Four of these go into each toy robot, 200,000 a year. One shape has to do two jobs.

- **Neck, two pieces.** Datum is the neck pin, on which the piece turns. Two pins hold the head, 8 mm and 16 mm up and both 8 mm forward. The head's flat back is 12 mm forward of the datum.
- **Shoulder, two pieces.** Datum is the pin that carries the arm. Three pins of the chest frame lie in a row 8 mm to one side of it, at 0, 8 and 24 mm along the row.
- All pins are parallel and 4.8 mm thick, with lips that open to 5.7 mm in the last 0.8 mm at one face. Some also have a 6 mm collar, sunk 0.75 mm into the opposite face.
- The neck pin must hold the head by friction. Its ribs measure 5.0 mm free and want a 4.9 mm hole.
- At the shoulder, neighbours on both faces leave 8.2 mm.
- Load: 2 N at the neck pin when the robot is lifted by its head.

Laid over each other with their datums together, the two pin patterns need five holes: one at the datum, and four in a row 8 mm to the side, at 0, 8, 16 and 24 mm. That is an L with legs of four and two holes, and it can be turned over for left and right.

I mould it in ABS. The legs are 7.4 mm wide, so the long one ends 11.7 mm from the datum and clears the head's back by 0.3 mm. The thickness is 7.8 mm in a space of 8.2.

Each hole is 4.9 mm, which squeezes the pin's ribs by 0.1 mm, and has a 6.2 x 0.8 mm recess at both faces for collar or lips.

The inner corner has a radius of 0.4 mm. That is enough here: 2 N at 8 mm is 16 N mm, under 1 MPa even across a hole.

The mould parts at half thickness, and 0.7 degrees of draft releases both halves.

CAD program (CadQuery, mm):

```python
"""Bent beam 4x2. The origin is the corner hole, and X runs along the long leg; the brief's datum is the end hole of the short leg, at (0, 8)."""

import math
import cadquery as cq

U = 8
WIDE = 7.4
THICK = 7.8
HOLE, BORE, BORE_DEEP = 4.9, 6.2, 0.8
DRAFT = 0.7
EYE = WIDE / 2


def pin_hole(thick=THICK):
    """The system's pin hole, counterbored at both ends, centred on z = 0."""
    top = [(HOLE / 2, thick / 2 - BORE_DEEP), (BORE / 2 - 0.02, thick / 2 - BORE_DEEP), (BORE / 2, thick / 2), (0, thick / 2)]
    profile = [(r, -z) for r, z in top[::-1]] + top
    return cq.Workplane("XZ").polyline(profile).close().revolve(360, (0, 0, 0), (0, 1, 0))


holes = 4
foot = 2
long_end = (holes - 1) * U
short_end = (foot - 1) * U
inner = 0.4
diagonal = EYE * math.sqrt(0.5)

piece = (
    cq.Workplane("XY")
    .moveTo(0, -EYE)
    .lineTo(long_end, -EYE)
    .threePointArc((long_end + EYE, 0), (long_end, EYE))
    .lineTo(EYE + inner, EYE)
    .tangentArcPoint((EYE, EYE + inner), relative=False)
    .lineTo(EYE, short_end)
    .threePointArc((0, short_end + EYE), (-EYE, short_end))
    .lineTo(-EYE, 0)
    .threePointArc((-diagonal, -diagonal), (0, -EYE))
    .close()
    .extrude(THICK / 2, both=True, taper=DRAFT)
)

pin = pin_hole()
for x, y in [(k * U, 0) for k in range(holes)] + [(0, k * U) for k in range(1, foot)]:
    piece = piece.cut(pin.translate((x, y, 0)))

result = piece
```
